Two of these carry the head of a pipetting machine in front of its lift, so 300 are needed a year, for a clean indoor room. Measured with y back from the head's axis and z up from the head block's top, each takes 400 N upward at y 0 and is held at y 134 by a 12 mm saddle plate with holes for M5 x 20 screws at z 12, 44 and 76; the block's M4 screws reach 10 mm up into it at y ±30, and the head's bridge lies at z 88 with M4 screws that reach 10 mm down at the same places. A 4 mm datum pin in the block at y -42 sets the head from front to back, a sheet cover is screwed to the outer face with M3 x 8 at y -18 and 62, z 20 and 68, and the arm slides up and down in a slot 14 mm wide.

This is a short cantilever that must place the head accurately, so a plain milled plate of 6061-T6 does it. It is 12 mm thick, which leaves 1 mm on each side in the slot, 174 mm long and 88 mm high.

Stress hardly matters. At the saddle, 400 N × 134 mm on a section 12 x 88 mm, less the screw holes, gives under 4 MPa. The full height is used because it spreads the three M5 screws: the lowest then sees about 520 N.

The front end is cut square at y -40, where it meets the side of the datum pin. The head can therefore be slid off to the front and put back in the same place. Top and bottom edges are the seats for bridge and block.

The blind M4 and M5 holes are tapped into the edges. The M3 holes for the cover go straight through. Paint is masked at threads and seats, so it doesn't shift the head.

The model, in FreeCAD:

```python
"""Arm, lying flat: x runs back from the head's axis, y runs up with the head block's top at 373, and z is the thickness."""

import FreeCAD as App
import Part
from FreeCAD import Vector

PLATE = 12
UPRIGHT_Y = 106
UPRIGHT_BACK_Y = UPRIGHT_Y + PLATE
LIFT_GUIDE_OVER = 16
TIP_SEAT = 7
CONE_Z = 320
STRIPPER_T = 5.5
STRIPPER_Z = CONE_Z + TIP_SEAT + 0.5
BLOCK_Z = STRIPPER_Z + STRIPPER_T
BLOCK_H = 40
EDGE_Y = 40
ARM_Z, ARM_H = BLOCK_Z + BLOCK_H, 88
BRIDGE_T = 10
BRIDGE_Z = ARM_Z + ARM_H
SADDLE_Y = UPRIGHT_BACK_Y + LIFT_GUIDE_OVER
UP = Vector(0, 1, 0)
DOWN = Vector(0, -1, 0)
BACK = Vector(1, 0, 0)


def grid(w, h, at=(0, 0)):
    return [(at[0] + i * w / 2, at[1] + j * h / 2) for i in (-1, 1) for j in (-1, 1)]


THREAD_PITCH = {4: 0.7, 5: 0.8}


def blind_holes(d, length, grip, way, seats):
    """Threaded holes with their tap drill ends, for screws whose heads face this way."""
    pitch = THREAD_PITCH[d]
    cutters = []
    for x, y in seats:
        start = Vector(x, y, PLATE / 2) - way * grip
        cutters.append(Part.makeCylinder(d / 2, length + 2 * pitch - grip, start, way * -1))
        cutters.append(Part.makeCylinder((d - pitch) / 2, length + 5 * pitch - grip, start, way * -1))
    return cutters


ARM_SCREWS = blind_holes(5, 20, PLATE, BACK,
                         [(SADDLE_Y + PLATE, y) for y in (ARM_Z + 12, ARM_Z + ARM_H / 2, BRIDGE_Z - 12)])
BLOCK_SCREWS = blind_holes(4, 45, 35, DOWN, [(x, ARM_Z - 35) for x in (-30, 30)])
BRIDGE_SCREWS = blind_holes(4, 20, BRIDGE_T, UP, [(x, BRIDGE_Z + BRIDGE_T) for x in (-30, 30)])
SKIRT_SCREWS = [Part.makeCylinder(3 / 2, PLATE, Vector(x, y, 0))
                for x, y in grid(80, 48, (22, ARM_Z + ARM_H / 2))]

part = Part.makeBox(SADDLE_Y + EDGE_Y, ARM_H, PLATE, Vector(-EDGE_Y, ARM_Z, 0))
result = part.cut(SKIRT_SCREWS + ARM_SCREWS + BLOCK_SCREWS + BRIDGE_SCREWS)
Part.show(result)
```
